This is the turntable of an optical scanner; 60 a year. It carries a camera post and a removable model holder, in plaster dust and projected light.

Datum: table axis, x toward the post.

- Hub below: 100 mm face, 59.98 mm spigot 4 high, six M5 on an 84 mm circle from 30°.
- Post on top: 40 × 40 at x 148, M5 threads at ±15. Leads of 4 and 4.5 mm go down at x 148 and x 136.
- Holder: 246 mm plate lying flat, M6 thumb screws at radius 114, at 30°, 180°, 270°. Five feet under it, 11.98 mm across and 6 high, same radius, at 0°, 51°, 129°, 240°, 300°. It must return to its place.
- Stop dog underneath: M4 stud, radius 138, −42°. Cable clip underneath: M4 at (68, 12).
- Floor 2 mm below, with a 320 mm opening to keep dust out of. Nearest wall 196 mm from the axis; the projector's fixed post comes nearer, to 189 mm.
- A hand may push the post with 80 N.

The post's outer corner lies at 169 mm radius, so the disc is 344 mm across. It then overlaps the floor's opening by 12 mm all round, which keeps falling dust out, and stays 17 mm from the projector's post and 24 mm from the wall.

It is milled from 6061 plate and anodised black, to throw back little light. At 8 mm it gives the thumb screws 8 mm of thread, and leaves 1.5 mm under the 6.5 mm deep pockets for the feet.

Five fitted feet would fight each other. Only the one at 129° has a 12 mm bore, and the one at 300° a 12 mm wide slot that points at that bore. The other three have 14 mm pockets and merely find room.

The hub's screws are countersunk from above, so the holder lies flat, and the post's from below, since the floor is only 2 mm away. The leads pass 9 mm holes with broken edges.

CAD program (FreeCAD, mm):

```python
"""Disc."""

import math

import FreeCAD as App
import Part
from FreeCAD import Vector

PZ = Vector(0, 0, 1)
NZ = Vector(0, 0, -1)
CLEAR = {2: 2.4, 2.5: 2.9, 3: 3.4, 4: 4.5, 5: 5.5, 6: 6.6, 8: 9}  # ISO 273 clearance holes
SUNK_HEAD = 2.24  # ISO 10642 head, in diameters
LEAD_IN = 0.5


def sind(angle):
    return math.sin(math.radians(angle))


def cosd(angle):
    return math.cos(math.radians(angle))


def polar(radius, angle):
    return Vector(radius * cosd(angle), radius * sind(angle), 0)


def circle_of(radius, angles):
    return [polar(radius, a) for a in angles]


def square_of(half_x, half_y):
    return [(sx * half_x, sy * half_y) for sx in (-1, 1) for sy in (-1, 1)]


TABLE_CLIP_X = 68
P_CLIP_SCREW = 12
HUB_SPIGOT = 60
HUB_PCD = 84
DISC_SCREW_ANGLES = range(30, 360, 60)
DISC_D = 344
DISC_T = 8
DOG_R = 138
DOG_ANGLE = -42
PLATE_SCREW_R = 114
THUMB_ANGLES, PAD_ANGLES = (30, 180, 270), (0, 51, 129, 240, 300)
PAD_D = 12
PAD_H = 6
PAD_ROOM = 14
PAD_IN_BORE, PAD_IN_SLOT = PAD_ANGLES[2], PAD_ANGLES[4]  # these two locate the holder; the others are only its feet on the bench
POST_PITCH = 15
CAMERA_POST_X = 148
SLOT_LEAD_X = 136


def drilled(place, d, depth, way=PZ):
    return Part.makeCylinder(d / 2, depth, place, -way)


def sunk(place, d, head, way=PZ):
    return Part.makeCone(head / 2, d / 2, (head - d) / 2, place, -way)


def countersunk(place, d, depth, way=PZ):
    return [drilled(place, CLEAR[d], depth, way), sunk(place, CLEAR[d], SUNK_HEAD * d, way)]


def seat(place, d, depth):
    """A bore that fits, with its lead-in."""
    return [drilled(place, d, depth), sunk(place, d, d + 2 * LEAD_IN)]


def slot_outline(length, wide, z):
    r = wide / 2
    h = length / 2 - r
    return Part.Wire([
        Part.Arc(Vector(h, -r, z), Vector(h + r, 0, z), Vector(h, r, z)).toShape(),
        Part.LineSegment(Vector(h, r, z), Vector(-h, r, z)).toShape(),
        Part.Arc(Vector(-h, r, z), Vector(-h - r, 0, z), Vector(-h, -r, z)).toShape(),
        Part.LineSegment(Vector(-h, -r, z), Vector(h, -r, z)).toShape(),
    ])


def slot(length, wide, depth, place, lead_in):
    """A blind slot along the x of its place."""
    plan = Part.Face(slot_outline(length, wide, 0)).extrude(Vector(0, 0, -depth))
    mouth = Part.makeLoft([
        slot_outline(length + 2 * lead_in, wide + 2 * lead_in, 0),
        slot_outline(length, wide, -lead_in),
    ], True, True)
    return [s.transformed(place.toMatrix()) for s in (plan, mouth)]


def cable_way(place, d, depth):
    """A through hole with both its edges broken."""
    return seat(place, d, depth) + [sunk(place + Vector(0, 0, -depth), d, d + 2 * LEAD_IN, NZ)]


disc = Part.makeCylinder(DISC_D / 2, DISC_T, Vector(0, 0, -DISC_T))
disc = disc.makeChamfer(0.8, [e for e in disc.Edges if e.CenterOfMass.z > -0.1])

cuts = [drilled(Vector(0, 0, 0), HUB_SPIGOT, DISC_T)]
for p in circle_of(HUB_PCD / 2, DISC_SCREW_ANGLES):
    cuts += countersunk(p, 5, DISC_T)
for p in circle_of(PLATE_SCREW_R, THUMB_ANGLES):
    cuts.append(drilled(p, 6, DISC_T))
for p in circle_of(PLATE_SCREW_R, [a for a in PAD_ANGLES if a not in (PAD_IN_BORE, PAD_IN_SLOT)]):
    cuts.append(drilled(p, PAD_ROOM, PAD_H + 0.5))
cuts += seat(polar(PLATE_SCREW_R, PAD_IN_BORE), PAD_D, PAD_H + 0.5)
slot_place = App.Placement(
    polar(PLATE_SCREW_R, PAD_IN_SLOT),
    App.Rotation(PZ, (PAD_IN_BORE + PAD_IN_SLOT) / 2 + 90),  # points at the bore
)
cuts += slot(PAD_ROOM, PAD_D, PAD_H + 0.5, slot_place, LEAD_IN)
cuts.append(drilled(polar(DOG_R, DOG_ANGLE), CLEAR[4], DISC_T))
for x in (CAMERA_POST_X, SLOT_LEAD_X):
    cuts += cable_way(Vector(x, 0, 0), 9, DISC_T)
cuts.append(drilled(Vector(TABLE_CLIP_X, P_CLIP_SCREW, 0), 4, DISC_T))
for x, y in square_of(POST_PITCH, POST_PITCH):
    cuts += countersunk(Vector(CAMERA_POST_X + x, y, -DISC_T), 5, DISC_T, NZ)

result = disc.cut(cuts).removeSplitter()
Part.show(result)
```
